- Job: takes a toy's motor speed down to its cross shaft, and drives the left wheel train from there. One per toy, 200,000 a year.
- Datum: the toy's centre plane; positions in mm out along the shaft.
- Shaft: 1.0, knurled, with a 1.6 shoulder at 12.5. A 2.2 coil spring round it presses on the gear's inner face with 0.22 N.
- Motor pinion: nylon, 9 teeth, module 0.3, 20°, profile shift 0.3, axis 8.04 away, from 12.2 to 13.8. It runs at 10,000 rpm, and stalls at 1 mN m.
- Driven gear: nylon, 36 teeth, module 0.3, axis 6.84 away, teeth from 13.9 to 15.1, hub from 13.8. It turns at a quarter of the shaft's speed.
- Case: 14.3 round, out to 14.0; a 2.8 bearing boss at 16.1.
- Grease; indoors.

Both tooth counts follow from the axes. After 0.09 mm for the profile shift, 8.04 mm leaves room for 53 teeth, so the large gear has 44. The small one has 9, a quarter of 36.

I mould them as one piece. The left wheel's torque then passes straight from one set of teeth to the other, and the press on the 1 mm shaft carries only what goes to the other side. Acetal suits both meshes, as both partners are nylon. At stall the large teeth see 1 / 1.35 = 0.74 N, and the small ones 0.74 × 6.6 / 1.35 = 3.6 N.

The large gear is 1.2 mm wide and ends at 13.7, 0.1 mm short of the driven gear's hub. Its teeth are thinned by 0.06 mm for backlash. The small one runs on to 15.5, past the driven teeth and short of the boss. The bore is 0.988 mm, with a lead-in. The gate's stub sinks in a dimple 0.35 mm deep, 2.1 mm from the axis, outside the spring.

The part in FreeCAD (millimetres):

```python
"""Main gear. Z runs out along the shaft from the large gear's inner face, which lies 12.5 from the toy's centre plane."""

import math
import FreeCAD as App
import Part
from FreeCAD import Vector

PLAY = 0.1
LEAD, LEAD_ANGLE = 0.3, 30  # lead-in of the bore
DIMPLE_D, DIMPLE_DEPTH = 1.2, 0.35  # sinks the stub of a gate under a face that runs
MODULE, BACKLASH, PINION_SHIFT, LONG_ADDENDUM = 0.3, 0.06, 0.3, 1.08
PINION_TEETH = 9
MAIN_TEETH = 44
FINAL_TEETH = 11
AXLE_TEETH = 22
AUXILIARY_TEETH = 22
GRIP = 0.012
SHAFT_D = 1
MAIN_IN = 12.5
PINION_OUT = 15.5
GEAR_WIDTH = 1.2
GATE_R = 2.1


def slope(angle):
    return math.tan(math.radians(angle))


def polar(radius, angle):
    return Vector(radius * math.cos(math.radians(angle)), radius * math.sin(math.radians(angle)), 0)


def led_bore(d, mouth, end):
    """A bore from its mouth, which has a lead-in, to end."""
    profile = Part.makePolygon([
        Vector(0, 0, mouth - PLAY),
        Vector(d / 2 + (LEAD + PLAY) * slope(LEAD_ANGLE), 0, mouth - PLAY),
        Vector(d / 2, 0, mouth + LEAD),
        Vector(d / 2, 0, end),
        Vector(0, 0, end),
        Vector(0, 0, mouth - PLAY),
    ])
    return Part.Face(profile).revolve(Vector(0, 0, 0), Vector(0, 0, 1), 360)


def dimple(face=0.0, way=1, radius=GATE_R):
    """The hollow for a gate, in the face at that height; way leads into the piece."""
    r, length = (DIMPLE_D - 0.2) / 2, DIMPLE_DEPTH + 0.02
    return Part.makeCone(r + length * slope(15), r, length, Vector(radius, 0, face - way * 0.02), Vector(0, 0, way))


def shift(teeth):
    return PINION_SHIFT if teeth in (PINION_TEETH, FINAL_TEETH) else 0


def addendum(teeth):
    """In modules: 1 for both gears of this part. Only the train's last stage, at the wheels, has longer teeth."""
    return LONG_ADDENDUM if teeth in (FINAL_TEETH, AXLE_TEETH, AUXILIARY_TEETH) else 1


def tip_r(teeth):
    return MODULE * (teeth / 2 + addendum(teeth) + shift(teeth))


def toothed(teeth):
    """A face with involute teeth of 20 degrees, the first on +X."""
    pitch, pressure = MODULE * teeth / 2, math.radians(20)
    base, root, tip = pitch * math.cos(pressure), tip_r(teeth) - (2 * addendum(teeth) + 0.25) * MODULE, tip_r(teeth)
    at_pitch = (MODULE * (math.pi / 2 + 2 * shift(teeth) * math.tan(pressure)) - (0 if shift(teeth) else BACKLASH)) / (2 * pitch)

    def involute(angle):
        return math.tan(angle) - angle

    def half(r):
        # Under the base circle the flanks run parallel, which keeps the root full.
        return math.degrees(at_pitch + involute(pressure) - involute(math.acos(min(base / r, 1)))) * max(base / r, 1)

    def point(r, way, n):
        return polar(r, 360 * n / teeth + way * half(r))

    foot, edges = max(base, root), []
    middle = (foot + tip) / 2
    for k in range(teeth):
        if foot > root:
            edges.append(Part.LineSegment(point(root, -1, k), point(foot, -1, k)).toShape())
        edges.append(Part.Arc(point(foot, -1, k), point(middle, -1, k), point(tip, -1, k)).toShape())
        edges.append(Part.LineSegment(point(tip, -1, k), point(tip, 1, k)).toShape())
        edges.append(Part.Arc(point(tip, 1, k), point(middle, 1, k), point(foot, 1, k)).toShape())
        if foot > root:
            edges.append(Part.LineSegment(point(foot, 1, k), point(root, 1, k)).toShape())
        edges.append(Part.LineSegment(point(root, 1, k), point(root, -1, (k + 1) % teeth)).toShape())
    return Part.Face(Part.Wire(edges))


gear = toothed(MAIN_TEETH).extrude(Vector(0, 0, GEAR_WIDTH))
pinion = toothed(PINION_TEETH).extrude(Vector(0, 0, PINION_OUT - MAIN_IN))
gear = gear.fuse(pinion).removeSplitter()
gear = gear.cut(led_bore(SHAFT_D - GRIP, 0, 9)).cut(dimple())

result = gear
Part.show(result)
```
